A hand brake holds the swivel of a cart-mounted arm. This disc stays with the cart while two pads turn with the arm.

- Datum: the swivel axis. The fixed steel neck is 60 mm in diameter, with two flats 50 mm apart that end in a step below the disc.
- The pads are 18 mm in diameter, centred 58.2 mm from the axis. They travel ±90° from their middle position, which is at X -24, Y 53 when the flats face ±Y.
- One pad is fixed and the other is pressed up by a screw with 2,300 N. The gap between them is 4.5 mm when released.
- The brake must hold 105 Nm.
- The disc is lowered over the neck from above.
- Dry hall, some dust; 40 a year.

Only one pad moves, so the disc must shift along the neck to meet the fixed one. It is a loose plate, 4 mm thick, which leaves 0.5 mm of float in the gap. Its hole copies the neck and its flats with 0.2 mm of play. S355, laser cut and zinc plated, needs no machining. But the zinc must be masked or rubbed off on both faces where the pads run: it is soft and smears, and 105 Nm already asks for a friction of 0.39.

On each flat 105 Nm bears near opposite ends. That makes about 4.7 kN over 66 mm², a mean of 72 MPa. Both pads drag at the same side of the neck, which also pushes the disc sideways with 1.8 kN. At worst one flat takes half of that on top: 5.7 kN, a mean of 85 MPa.

The pads' outer edge runs at 67.2 mm, so the radius is 69 mm. With their own width the pads sweep about 198°. The friction face is therefore a sector of 208°, and the rest is only a ring of 78 mm diameter round the neck. Corners of 5 mm radius join the two.

The part in CadQuery (millimetres):

```python
"""Brake disc."""

import math
import cadquery as cq


def polar(radius, angle):
    return (radius * math.cos(math.radians(angle)), radius * math.sin(math.radians(angle)))


SWIVEL_LIMIT = 90
NECK_D = 60
BASE_SCREWS_X = (-24, 103)
BRAKE_AT = (BASE_SCREWS_X[0], 53)
DISC_R = 69
DISC_T = 4
DISC_HUB_D = 78
DISC_PLAY = 0.2
NECK_FLATS = 50
DISC_ANGLE, DISC_SECTOR = math.degrees(math.atan2(BRAKE_AT[1], BRAKE_AT[0])), 2 * SWIVEL_LIMIT + 28

start, end = DISC_ANGLE - DISC_SECTOR / 2, DISC_ANGLE + DISC_SECTOR / 2

neck = (
    cq.Workplane("XY")
    .circle((NECK_D + DISC_PLAY) / 2)
    .extrude(DISC_T)
    .intersect(cq.Workplane("XY").rect(DISC_HUB_D, NECK_FLATS + DISC_PLAY).extrude(DISC_T))
)

disc = (
    cq.Workplane("XY")
    .moveTo(*polar(DISC_HUB_D / 2, start))
    .lineTo(*polar(DISC_R, start))
    .threePointArc(polar(DISC_R, DISC_ANGLE), polar(DISC_R, end))
    .lineTo(*polar(DISC_HUB_D / 2, end))
    .threePointArc(polar(DISC_HUB_D / 2, DISC_ANGLE + 180), polar(DISC_HUB_D / 2, start))
    .close()
    .extrude(DISC_T)
    .edges("|Z")
    .fillet(5)
    .cut(neck)
)

result = disc
```
